- Spreads a bolt's pull over the wooden core of a prosthetic foot.
- Datum: the face under the bolt's head, on the bolt's axis.
- Bolt: M10 cap screw, head 16 mm across, pulling 12 to 18 kN all the time.
- Wood: a flat shoulder above, in a counterbore of 45.5 mm, with a 10.5 mm bore. It bears 12.7 MPa at most. The shoulder's level can be set to suit, up to 12 mm above the datum.
- A rubber lining, 25 mm inside and 30 mm outside, is glued to the datum face round the head.
- Mass counts; every gram sits at the end of the leg.
- Some damp, perhaps salty.
- Quantity: 4,000 a year.

The wood sets the diameter. At 45 mm, less a small chamfer and an 11 mm hole, 1,425 mm² bear on the shoulder: 18 kN gives 12.6 MPa, just inside the limit. So the washer fills the counterbore, with 0.25 mm to spare all round.

The bolt's head touches only a ring from 12 to 16 mm, 88 mm², which 18 kN presses with 205 MPa. Aluminium 6061-T6 yields at about 275, so it holds at a third of steel's weight.

Spreading the load that far takes thickness in the middle, 10 mm, but little at the edge. The outside therefore tapers to a 2.5 mm rim, which saves about 9 g of a plain disc's 40. The flat left round the head is 30.5 mm across, just enough for the lining's 30.

It is turned from bar, cone outward, parted off and faced on the wood side. Anodising protects it from salt.

The model, in CadQuery:

```python
"""Load washer."""

import cadquery as cq

WASHER_D, WASHER_HOLE_D, WASHER_THICKNESS = 45, 11, 10
WASHER_FACE_D, WASHER_RIM, WASHER_CHAMFER = 30.5, 2.5, 0.5


def washer_profile():
    """Half of the load washer's section, as (radius, height), from the face under the bolt's head."""
    hole, rim, top = WASHER_HOLE_D / 2, WASHER_D / 2, WASHER_THICKNESS
    return [(hole, 0), (WASHER_FACE_D / 2, 0), (rim, top - WASHER_RIM), (rim, top - WASHER_CHAMFER),
            (rim - WASHER_CHAMFER, top), (hole, top)]


washer = (
    cq.Workplane("XZ")
    .polyline(washer_profile())
    .close()
    .revolve(360, (0, 0), (0, 1))
    .faces("<Z")
    .edges(cq.selectors.RadiusNthSelector(0))
    .chamfer(WASHER_CHAMFER)
)

result = washer
```
